A humanoid robot's left forearm needs a shell for its outer half. Take the elbow axis as datum: it runs along y, outward; x is forward and z up the straight arm.

The forearm's bracket has its outer face at y = 30, with M3 threads at x = 0, z = −70 and z = −135. Screw heads stand 3 mm proud near the elbow. The inner shell meets yours at y = 0 and has 3.6 mm holes at (x, z) = (36.5, −130), (−37.5, −130) and (−43.5, 0).

The hand turns 90° each way below z = −180. The elbow bends forward 130°, so the forearm folds up against the upper arm. That arm's cover reaches 42 mm forward, and 45 mm from the arm's axis at its rounded corners, and ends at z = 51. Under it the forearm also twists 80° each way about z.

Loads are light knocks, indoors. Three are needed a year, in white paint.

Folding through 130° decides the outline. The shell runs from z = −178 to 48, but its upper front is scooped away, from z = −100 up to the top edge, so the upper arm can lie in the opening. With the scoop's lower front edge at z = −95, full bend would leave 3 mm untwisted, but nothing when twisted by some 36°: a corner of the upper arm's cover then reaches 45 mm out, just where that edge would lie, and they'd touch. At z = −100 the edge clears that corner by over 3 mm. I ask the inner shell's designer to lower its edge by the same 5 mm, from z = −95 to −100. Only the part behind the elbow stays full height, and it ends 3 mm below the upper arm's cover. The lower end stops 2 mm above the turning hand.

The section tapers from 49 mm out at the elbow to 36 mm at the wrist. With 2 mm walls this clears the screw heads by more than 10 mm. Two 10 mm bosses reach in to the bracket, and their screws hold the shell.

Three 3 mm pegs along the seam enter the 3.6 mm holes, loose enough for printed parts. I print it in PA12 powder, since three a year can't carry a mould. The panel lines are 0.8 mm grooves, for looks.

The part in CadQuery (millimetres):

```python
"""Left forearm outer cover."""

import math
import cadquery as cq

FOREARM = 180
CLEAR = 3.4
REDUCER_LENGTH, REDUCER_RING, REDUCER_PAD = 29, 20, 5
BRACKET_C = 16
FOREARM_COVER_SCREWS = (-70, -135)
WALL = 2
SEAM = 0.2
BOSS_D, BOSS_FLOOR, BOSS_WELL = 10, 3, 6.4
PEG_D, PEG_LENGTH, PEG_BOSS, PEG_BOSS_L, PEG_INSET = 3, 4, 8, 6, 4.5  # pegs keep a seam in line
GROOVE_WIDTH, GROOVE_DEPTH = 1.2, 0.8
# z, x from and to, y of the outer side, exponent of the outline
FOREARM_ROWS = [(-FOREARM + 2, -35, 35, 36, 2.3), (-130, -42, 41, 42, 2.4), (-60, -47, 44, 47, 2.6), (0, -48, 44, 49, 2.8), (48, -47, 42, 48, 2.8)]
ELBOW_SCOOP = [(-22, 60), (-22, 30), (8, 8), (23, -24), (27, -72), (42, -100), (70, -100), (70, 60)]  # its lower edge clears the corners of the upper arm's cover, bent and twisted
ELBOW_PANEL = (-36, 2, -36, 14, 6)  # the seam of a panel in the forearm's outer side; its lower side runs on round the cover
ELBOW_OUT = BRACKET_C + REDUCER_LENGTH - REDUCER_RING


def studs(y, spots, d, height):
    """Cylinders that stand on the plane at y, at spots in (z, x)."""
    return cq.Workplane("ZX", origin=(0, y, 0)).pushPoints(spots).circle(d / 2).extrude(height)


def window(inset):
    """The elbow panel's outline, drawn in by inset, from y = 5 to 60."""
    x0, x1, z0, z1, r = ELBOW_PANEL
    outline = cq.Sketch().rect(x1 - x0 - 2 * inset, z1 - z0 - 2 * inset).vertices().fillet(r - inset)
    return cq.Workplane("XZ", origin=((x0 + x1) / 2, 60, (z0 + z1) / 2)).placeSketch(outline).extrude(55)


def section(z, x0, x1, y1, n, mid):
    """The outline across Z: x0 to x1 wide at y = mid, up to y1 high; n = 2 is an ellipse, 6 nearly square."""
    x, half, high = (x0 + x1) / 2, (x1 - x0) / 2, y1 - mid
    fine = []
    for k in range(401):
        t = k * math.pi / 400
        across = math.copysign(abs(math.cos(t)) ** (2 / n), math.cos(t))
        fine.append((x + half * across, mid + high * (math.sin(t) ** (2 / n) if 0 < k < 400 else 0)))
    run = [0]
    for a, b in zip(fine, fine[1:]):
        run.append(run[-1] + math.dist(a, b))
    points = [fine[0]]
    for k in range(1, 14):
        s = run[-1] * k / 14
        i = max(j for j, length in enumerate(run) if length <= s)
        f = (s - run[i]) / (run[i + 1] - run[i])
        points.append(tuple(a + (b - a) * f for a, b in zip(fine[i], fine[i + 1])))
    points.append(fine[-1])
    curve = cq.Edge.makeSpline(
        [cq.Vector(px, py, z) for px, py in points],
        tangents=[cq.Vector(0, run[-1] / 14, 0), cq.Vector(0, -run[-1] / 14, 0)],
        parameters=list(range(15)),
        scale=False,
    )
    return cq.Wire.assembleEdges([curve, cq.Edge.makeLine(cq.Vector(x0, mid, z), cq.Vector(x1, mid, z))])


def evenly(rows):
    """Rows at even steps, on curves that pass through the given ones and never overshoot them."""
    steps = [math.hypot(b[0] - a[0], max(abs(v - u) for u, v in zip(a[1:4], b[1:4]))) for a, b in zip(rows, rows[1:])]
    rates = [[(v - u) / h for u, v in zip(a, b)] for a, b, h in zip(rows, rows[1:], steps)]
    slopes = [rates[0], *([2 * p * q / (p + q) if p * q > 0 else 0 for p, q in zip(a, b)] for a, b in zip(rates, rates[1:])), rates[-1]]
    out, count = [], min(max(round(2 * sum(steps) / min(steps)), 8), 30)
    for i in range(count):
        s, k = i * sum(steps) / (count - 1), 0
        while k < len(steps) - 1 and s > steps[k]:
            s, k = s - steps[k], k + 1
        t, h = s / steps[k], steps[k]
        out.append([
            (1 + 2 * t) * (1 - t) ** 2 * a + t * (1 - t) ** 2 * h * p + t * t * (3 - 2 * t) * b + t * t * (t - 1) * h * q
            for a, b, p, q in zip(rows[k], rows[k + 1], slopes[k], slopes[k + 1])
        ])
    return out


def flank(wall=0):
    """The outer half of the upright cover, or with wall the room inside it."""
    rows, mid = evenly(FOREARM_ROWS), SEAM
    if wall:
        pairs = [(rows[max(k - 1, 0)], rows[min(k + 1, len(rows) - 1)]) for k in range(len(rows))]
        rows = [
            [r[0], *(r[i] + way * wall * math.hypot(1, (b[i] - a[i]) / (b[0] - a[0])) for i, way in ((1, 1), (2, -1), (3, -1))), r[4]]
            for r, (a, b) in zip(rows, pairs)
        ]
        rows[0][0] -= 0.2
        rows[-1][0] += 0.2
        mid = SEAM - 1
    return cq.Workplane(obj=cq.Solid.makeLoft([section(*r, mid) for r in rows]))


seat = ELBOW_OUT + REDUCER_PAD
screws = [(z, 0) for z in FOREARM_COVER_SCREWS]
# Places for pegs just inside the seam
rim = [(FOREARM_ROWS[1][0], FOREARM_ROWS[1][2] - PEG_INSET)] + [(FOREARM_ROWS[k][0], FOREARM_ROWS[k][1] + PEG_INSET) for k in (1, 3)]

# The room inside leaves bosses for the pegs and the screws
room = (
    flank(WALL)
    .cut(studs(-PEG_BOSS_L, rim, PEG_BOSS, 2 * PEG_BOSS_L))
    .cut(studs(seat, screws, BOSS_D, 200))
)

band = cq.Workplane("XY", origin=(0, 30, ELBOW_PANEL[2])).box(120, 60, GROOVE_WIDTH, centered=(True, True, False))
groove = window(0).cut(window(GROOVE_WIDTH)).union(band).cut(flank(GROOVE_DEPTH))

scoop = (
    cq.Workplane("XZ", origin=(0, 60, 0))
    .placeSketch(cq.Sketch().polygon(ELBOW_SCOOP + ELBOW_SCOOP[:1]).vertices().fillet(6))
    .extrude(120)
)

result = (
    flank()
    .cut(room)
    .cut(studs(seat - 1, screws, CLEAR, BOSS_FLOOR + 2))
    .cut(studs(seat + BOSS_FLOOR, screws, BOSS_WELL, 200))
    .union(studs(-PEG_LENGTH, rim, PEG_D, PEG_LENGTH + 1))
    .cut(groove)
    .cut(scoop)
)
```
